The lidar mast of a sweeping robot, a 40 mm square steel tube 626 tall, must unbolt from the frame. This part is its foot, and sits on a flat steel seat, 200 across and 40 from front to back, with two M8 threads at 45 to each side of the mast's axis. A battery tray stands 22 in front of that axis, and a sloping plate about 27 behind it. The mast is also tied to the frame 252 above its foot. A 200 N shove on its top, from any side, leaves some 37 N m at the foot. The robot works outdoors, and 200 are built a year.

Tray and sloping plate leave no room for bolts in front of or behind the mast, so they go to its sides. The foot is a flat plate, 124 x 40 x 6, laser-cut from S235, and its 40 depth stays 2 clear of the tray.

A shove from front or rear is the worst case, since the plate then tips over an edge only 20 from the line of its bolts. The 37 N m becomes 37 / 0.02 / 2 = 925 N at each bolt, acting 25 from the mast's side. Over a section 40 wide and 6 thick that gives 96 MPa.

Two 9 mm clearance holes leave the bolts some play to set the mast. At 45 from the axis a cap screw's head clears the tube by more than 18, enough for the weld and a key. The 12.5 beyond each hole keeps the end strong, and the corners are rounded by 3.

The part in FreeCAD (millimetres):

```python
"""Mast foot, drawn in its place in the robot: x across, y backward, z up. The mast's axis is at x = 0, y = 660; the foot's underside, on the seat, is at z = 308."""

import FreeCAD as App
import Part
from FreeCAD import Vector

SIDES = (1, -1)
CLEAR = {3: 3.4, 4: 4.5, 5: 5.5, 6: 6.6, 8: 9, 10: 11, 12: 13}  # ISO 273 clearance holes

PEDESTAL_Y = 660
RAIL_H = 60
RAIL_Z = 230
RAIL_TOP = RAIL_Z + RAIL_H / 2
SPINE = 40
DECK = RAIL_TOP + SPINE
MAST, MAST_SEAT, MAST_FOOT = 40, 8, 6
MAST_LOW = DECK + MAST_SEAT + MAST_FOOT
MAST_BOLTS = [Vector(s * 45, PEDESTAL_Y, MAST_LOW) for s in SIDES]

foot = Part.makeBox(124, MAST, MAST_FOOT, Vector(-62, PEDESTAL_Y - MAST / 2, MAST_LOW - MAST_FOOT))
foot = foot.makeFillet(3, [e for e in foot.Edges if e.BoundBox.ZLength > MAST_FOOT / 2])
for point in MAST_BOLTS:
    foot = foot.cut(Part.makeCylinder(CLEAR[8] / 2, 10, point, Vector(0, 0, -1)))

result = foot
Part.show(result)
```
